A light tension spring draws a plotter's pen slide down, and each of its two hooks needs an anchor: 2,000 a year. One anchor stands on a fixed plate and one on the moving slide, both 3 mm aluminium with a reamed 3 mm hole, and the two plates face each other 10 mm apart. The spring is 4 mm across, of 0.4 mm wire, and has to run midway between the plates without touching either. It pulls with up to 2.5 N, square to the anchor, and moves with every pen stroke, so the hook must not wander or slip off.

Small, round and grooved, the post is turned from bar, in 303 stainless, which cuts well and does not rust where the hook rubs it bare. A knurled shank of 3.02 mm is pressed into the 3 mm hole. It is 2.8 mm long, so it stays just under the plate's far side.

A 4.5 mm collar sits on the plate and sets the depth. It is 2.8 mm high, and above it the post is 3 mm thick up to a 2 mm neck, which runs from 4.6 to 5.4 mm off the plate. Only the hook's 0.4 mm wire lies in this neck, so it is 0.8 mm wide and leaves the wire 0.2 mm to spare at each side. A neck of 4.4 mm, to suit the 4 mm spring, would let the wire wander 2 mm either way and bring the spring within 1 mm of a plate. A 3 mm head keeps the hook on. The post ends at 9 mm, 1 mm short of the opposite plate.

With the hook out against the head, the stress is 2.5 x 0.6 / 0.785 = 1.9 N/mm² at the root of the neck and at most 2.5 x 5.2 / 2.7 = 4.8 N/mm², in the shank where it enters the plate, so strength decides nothing here.

The model, in CadQuery:

```python
"""Spring post. Its knurled shank, below z = 0, is pressed in up to the collar; the spring hooks round its neck."""

import cadquery as cq

PLATE_THICK = 3
BLOCK_HIGH = 10
POST_SHANK, POST_COLLAR, POST_STEM, POST_LENGTH = 3.02, 4.5, 3, 9
POST_NECK = 2
POST_NECK_WIDE = 0.8  # for the hook's 0.4 mm wire
POST_COLLAR_HIGH = 2.8
POST_SHANK_LENGTH, POST_NECK_FROM = PLATE_THICK - 0.2, (BLOCK_HIGH - POST_NECK_WIDE) / 2

result = (
    cq.Workplane("XY", origin=(0, 0, -POST_SHANK_LENGTH))
    .circle(POST_SHANK / 2)
    .extrude(POST_SHANK_LENGTH)
    .faces(">Z")
    .workplane()
    .circle(POST_COLLAR / 2)
    .extrude(POST_COLLAR_HIGH)
    .faces(">Z")
    .workplane()
    .circle(POST_STEM / 2)
    .extrude(POST_NECK_FROM - POST_COLLAR_HIGH)
    .faces(">Z")
    .workplane()
    .circle(POST_NECK / 2)
    .extrude(POST_NECK_WIDE)
    .faces(">Z")
    .workplane()
    .circle(POST_STEM / 2)
    .extrude(POST_LENGTH - POST_NECK_FROM - POST_NECK_WIDE)
    .faces("<Z or >Z")
    .edges()
    .chamfer(0.3)
)
```
